For recovering a dead machine by rope.
- Stands on the outside of a 3 mm rear wall, 90 mm from the hull's middle. An upright rib backs the wall there over its full height.
- Datum: the hull's underside, at the wall's outer face. The wall is flat from 6 mm up.
- Takes a shackle with a 20 mm pin.
- Pull: 4.3 kN rearward, level to 20 degrees below level.
- Room: a fuse box ends 70 mm from the hull's middle, and its lower edge is 58 mm up. An air grille begins at 114 and stands 10 mm off the wall. The tracks end 66 mm behind the wall, and the eye shouldn't stick out past them.
- Outdoors, muddy, knocked about.
- 200 a year.

The plate itself has an easy life; the thin wall behind it doesn't. So the eye has a foot 100 mm high, welded along the rib's line, which spreads the pull. With the rope 20 degrees down, its line crosses the wall about 36 mm up the foot, 14 from the foot's middle. A level pull acts 26 from it and loads the lower end most, close to the stiff floor.

The hole is 24 mm, easy on a 20 mm pin even when coated and muddy. Its middle is 32 mm out and its rim ends at 56, inside the tracks' 66. At least 12 mm remains on each side of the hole. In 10 mm plate that is 240 mm² or more, and on average at most 18 MPa.

Ten millimetres also leaves 15 to the fuse box and 19 to the grille. That alone is too little for the shackle, whose legs are about 16 thick, with the pin's head beyond them. But the hole's middle is 30 above the hull's underside, so the shackle's ears, about 40 across, reach up to 50 and pass 8 below the fuse box. Under pull they stay 14 off the wall, 4 clear of the grille's face. The eye is laser-cut from S235, which welds readily to the hull, with a straight slope from rim to top of foot.

CAD program (CadQuery, mm):

```python
"""Tow eye. x runs rearward from the wall, y up from its foot, which lies just over the floor's fold."""

import math

import cadquery as cq

TOW_T = 10
TOW_H = 100
TOW_HOLE = 24
TOW_R = 24
TOW_OUT = 32

rim_x = TOW_OUT + TOW_R * math.cos(math.radians(30))
rim_y = TOW_R * math.sin(math.radians(30))

eye = (
    cq.Workplane("XY")
    .moveTo(0, 0)
    .lineTo(TOW_OUT, 0)
    .threePointArc((rim_x, TOW_R - rim_y), (rim_x, TOW_R + rim_y))
    .lineTo(8, TOW_H)
    .lineTo(0, TOW_H)
    .close()
    .moveTo(TOW_OUT, TOW_R)
    .circle(TOW_HOLE / 2)
    .extrude(TOW_T)
)

result = eye
```
